- This leg joins one rear wheel to the belly of a 211 g toy quadcopter. One piece serves left and right, 120,000 a year.
- Datum: the wheel's axle line where it crosses the leg's upright centre line. The ground is 10 mm below.
- Socket in the belly: its mouth is 37 mm above the datum and its end 43.5 mm. It is 4.6 across, with two flats 3.8 apart that face along the axle.
- A 1.7 x 6 screw comes down through the socket's end, which is 1.1 mm thick.
- Wheel: its inner face runs 3.55 mm outboard of the datum, with 0.15 mm clearance to the leg. It turns on a 2 mm steel pin, knurled at its end, which the leg must hold over 4.75 mm.
- Worst load: 10 N sideways where the tyre meets the ground.

A sideways push of 10 N at the ground acts 47 mm below the socket's mouth, so the leg sees 470 N mm there. Its top is 4.4 mm round with flats 3.6 mm apart, which fit the socket and stop the wheel from turning out of line. That section has a modulus of 7.27 mm³, and 470/7.27 = 65 MPa. ABS would not bear it; PA6 with 30 % glass does, and it moulds in one shot.

Below the socket the strut tapers to 3.8 mm toward the axle, where the bending is small. The hub is 6.2 mm long and 5.6 mm across at its middle, enough for the pin's full grip. Its bore is 1.98 mm, so the pin holds by its knurl and hardly stretches the hub.

A 1.35 mm pilot, 6 mm deep, takes the screw's 4.9 mm. It stops 0.5 mm short of the most loaded section. As it crosses the axle bore's direction, the tool needs one side core.

The model, in FreeCAD:

```python
"""Main leg."""

import FreeCAD as App
import Part
from FreeCAD import Vector

PILOT_D = 1.35
WHEEL_D = 20
AXLE_D = 2
MAIN_LEG, MAIN_HUB = (24, 90, 53.5), (-2.8, 3.4)
STRUT_D, HUB_D, KEY_W, KEY_H, LEG_PILOT_L = 4.4, 5.6, 3.6, 6.5, 6
WHEEL_Z = WHEEL_D / 2

X = Vector(1, 0, 0)

top = MAIN_LEG[2] - WHEEL_Z
hub = MAIN_HUB

# Strut, with a flatted top
taper_l = top - KEY_H - 6
taper = Part.makeCone(STRUT_D / 2 - 0.3, STRUT_D / 2, taper_l)
shank = Part.makeCylinder(STRUT_D / 2, top - taper_l, Vector(0, 0, taper_l))
flats = [
    Part.makeBox(4, 8, KEY_H + 1, Vector(x, -4, top - KEY_H))
    for x in (-KEY_W / 2 - 4, KEY_W / 2)
]
shank = shank.cut(flats)

# Hub, thickest at the strut's axis
hub_left = Part.makeCone(HUB_D / 2 - 0.3, HUB_D / 2, -hub[0], Vector(hub[0], 0, 0), X)
hub_right = Part.makeCone(HUB_D / 2, HUB_D / 2 - 0.3, hub[1], Vector(0, 0, 0), X)

part = taper.fuse(shank).fuse(hub_left.fuse(hub_right))

# Axle bore and pilot hole
axle = Part.makeCylinder((AXLE_D - 0.02) / 2, hub[1] - hub[0], Vector(hub[0], 0, 0), X)
pilot = Part.makeCylinder(PILOT_D / 2, LEG_PILOT_L, Vector(0, 0, top - LEG_PILOT_L))

result = part.cut([axle, pilot])
Part.show(result)
```
